Design the floor under a wheel drive's weather cover. Datum is the centre of a 140 x 70 mm steel leg, level with the top of the 60 mm wide beam that runs aft from it and turns 30° inboard at x = 300; x is aft, y outboard. The cover's inside spans x = -78 to 340 and y = -66 to 194, and is held by M5 screws at x = -25 and 227, 18 mm up on both sides. A motor controller stands on M5 studs at (152, 14) and (304, 14). A fender hangs below on M6 threads at x = -25 and 175, y = 75 and 170. A straight key must reach screws at x = ±40, 33 mm up, from outboard. Cooling air and rain leave downward. It carries a few kilograms, shaken hard; 100 a year.

This floor is welded to a steel leg, so it is steel too: 2 mm S355, laser-cut and folded. It measures 415 x 257 mm, which leaves 1.5 mm all round inside the cover. The flat heads of the M5 rivet nuts fill that gap at the sides, so the cover touches only them.

Both long sides turn up 28 mm. The rims stiffen the sheet and hold the nuts, and stop 15 mm short of each end. Two shallow notches in the outboard rim let the key pass.

The leg's opening has 0.2 mm of play for welding. The controller stands right over the beam, so its studs are the self-clinching kind, whose heads lie flush below. The fender gets rivet bushes in 10 mm holes. Four outlets of 44 x 24 mm lie just inboard of the beam, where air and water fall free; only the last has about a tenth of its area over the beam's turn.

The part in OpenSCAD (millimetres):

```openscad
// Corner tray A. The origin lies 64 mm outboard of the leg's centre, on the floor's underside, and y points inboard.

$fn = 96;

PIVOT_Z = 605;
RIVET_BUSH = 10;  // hole for an M6 thread in sheet
BLIND_NUT = 7;  // hole for an M5 blind rivet nut
NUT_HEAD = 1.5;  // the height of the nut's head
FIT_UP = 0.2;  // the play of pieces that are welded into each other

LEG_Y = 590;
LEG_BOX = [70, 140, 4];
BEAM_BOX = [60, 100, 3];
TRAY_Z = PIVOT_Z + BEAM_BOX[1] / 2;
DRIVE_Z = 764;
SLACKEN = 3;  // the gearmotor's way down
SLOT_X = 40;
SLOT_END = 73;
CONTROL_X = 228;
CONTROL_Y = 604;
CONTROL_FEET = 76;
TRAY_STUD = 5;  // the controller stands over the beam, on self-clinching studs whose heads lie flush
FENDER_AHEAD = 100;  // where the fender's flat begins, ahead of its axle
FENDER_SCREWS = [for (x = [75, 275], y = [665, 760]) [x, y]];
POD_Y = 654;
POD_HALF = 132;
POD_T = 2;
POD_ENDS = [-80, 342];
TRAY_T = 2;
TRAY_RIM = 28;
RIM_BACK = 15;
POD_SCREW_Z = 18;
KEY_NOTCH = 16;
TRAY_HALF = POD_HALF - POD_T - NUT_HEAD;  // the cheeks touch only the heads of the tray's nuts
OUTLET = [44, 24];
OUTLET_Y = 547;
OUTLET_XS = [118, 176, 234, 292];
CORNER_SCREWS = [-25, 227];

hand = -1;
eps = 0.01;

x0 = POD_ENDS[0] + POD_T + NUT_HEAD;
x1 = POD_ENDS[1] - POD_T - NUT_HEAD;
bend = 2 * TRAY_T;  // outer radius of the folds

module rounded_rectangle(size, r) {
    offset(r = r) square([size[0] - 2 * r, size[1] - 2 * r], center = true);
}

// Section of the trough, inset from its outer skin
module trough(inset, top) {
    half = TRAY_HALF - inset;
    hull() {
        for (s = [-1, 1])
            translate([s * (TRAY_HALF - bend), bend]) circle(r = bend - inset);
        translate([-half, bend]) square([2 * half, top - bend]);
    }
}

module folded_sheet() {
    // floor
    translate([x0, -TRAY_HALF + bend, 0])
        cube([x1 - x0, 2 * (TRAY_HALF - bend), TRAY_T]);
    // rims and their bends
    translate([x0 + RIM_BACK, 0, 0])
        rotate([90, 0, 90])
            linear_extrude(x1 - x0 - 2 * RIM_BACK)
                difference() {
                    trough(0, TRAY_RIM);
                    trough(TRAY_T, TRAY_RIM + 1);
                }
}

module floor_openings() {
    translate([0, hand * (LEG_Y - POD_Y)])
        rounded_rectangle([LEG_BOX[1] + 2 * FIT_UP, LEG_BOX[0] + 2 * FIT_UP], 2 * LEG_BOX[2]);
    for (x = OUTLET_XS)
        translate([x, hand * (OUTLET_Y - POD_Y)]) rounded_rectangle(OUTLET, 6);
    for (p = FENDER_SCREWS)
        translate([p[0] - FENDER_AHEAD, hand * (p[1] - POD_Y)]) circle(d = RIVET_BUSH);
    for (s = [-1, 1])
        translate([CONTROL_X + s * CONTROL_FEET, hand * (CONTROL_Y - POD_Y)]) circle(d = TRAY_STUD);
}

difference() {
    folded_sheet();

    translate([0, 0, -eps])
        linear_extrude(TRAY_T + 2 * eps) floor_openings();

    for (x = CORNER_SCREWS)
        translate([x, 0, POD_SCREW_Z])
            rotate([90, 0, 0]) cylinder(d = BLIND_NUT, h = 2 * POD_HALF, center = true);

    // a straight key reaches the motor plate's lower screws
    for (s = [-1, 1])
        translate([s * SLOT_X, 0, DRIVE_Z - TRAY_Z - SLOT_END - SLACKEN])
            rotate([-hand * 90, 0, 0]) cylinder(d = KEY_NOTCH, h = POD_HALF);
}
```
